A servo motor's glass code disc needs a carrier on the end of the shaft; 60,000 a year. Distances are from the end face of the fixed bracket's pilot, rearward along the shaft.

- Shaft: plain, 7.994 mm across, ending at 16.3 mm.
- Disc: 30 mm across, 1 mm thick, bore 14 H6. Its front face must stand at 3.0 mm, and it is trued on a spindle before its glue cures.
- At assembly the carrier is set on a 1 mm feeler laid against the pilot, turned by hand into phase with the winding, then locked.
- The optical module's inner face is at radius 10.5 mm, as far as the circuit board.
- The board lies at 8.5 to 10.1 mm, with an opening 16 mm wide. Locking must be possible with the board in place.
- Up to 5,000 rpm, at 90 °C.

The disc's tracks can run no truer than the carrier, so the hub is turned from free-cutting steel, with the 8 H6 bore and the disc's seat made in one holding.

A 2 mm thick flange does the setting. Its front face rests on the 1 mm feeler, which puts the disc at 3.0 mm whatever the shaft's length. The flange is 19 mm across, which gives the disc a 2.5 mm wide glue face and clears the module by 1 mm.

Behind it the hub is 13.98 mm across. The disc has 0.02 mm of play there, enough to true it, and the hub passes the board's opening with 1 mm each side.

An M3 set screw sits 13.3 mm from the pilot, so its hole clears the board by 1.7 mm. The 3 mm wall holds a 3 mm long screw flush. With a plain bore, the hub can be locked at any angle.

The part in CadQuery (millimetres):

```python
"""Encoder hub.

z runs rearward along the shaft from the motor's mounting face; the end face of the bracket's pilot is at z = 97.7.
"""

import cadquery as cq

LEAD_IN = 0.4
SHAFT_END = 114
STUB_D = 8  # plain, so that the code disc can be slid to its gap and turned into phase with the winding
DECK_Z = 94.2
DECK_PILOT_H = 3.5
GAUGE_T = 1
DISC_BORE = 14
DISC_Z = 100.7
DISC_PLAY = 0.02
HUB_D, HUB_FLANGE_D, HUB_Z, HUB_SCREW_Z = DISC_BORE - DISC_PLAY, 19, DECK_Z + DECK_PILOT_H + GAUGE_T, 111


def section(points):
    """A half section of (r, z) points, to be revolved about z."""
    return cq.Workplane("XZ").polyline(points).close()


SHAFT_CHAMFER = 0.3
HUB_OUTLINE = [(HUB_D / 2 - LEAD_IN, SHAFT_END), (HUB_D / 2, SHAFT_END - LEAD_IN), (HUB_D / 2, DISC_Z), (HUB_FLANGE_D / 2, DISC_Z), (HUB_FLANGE_D / 2, HUB_Z)]

hub = (
    section([(STUB_D / 2, SHAFT_END), *HUB_OUTLINE, (STUB_D / 2, HUB_Z)])
    .revolve(360, (0, 0, 0), (0, 1, 0))
    .edges("%CIRCLE")
    .edges(cq.selectors.RadiusNthSelector(0))
    .chamfer(SHAFT_CHAMFER)
)
screw_hole = cq.Workplane("XZ", origin=(0, 0, HUB_SCREW_Z)).circle(1.5).extrude(-HUB_D)

result = hub.cut(screw_hole)
```
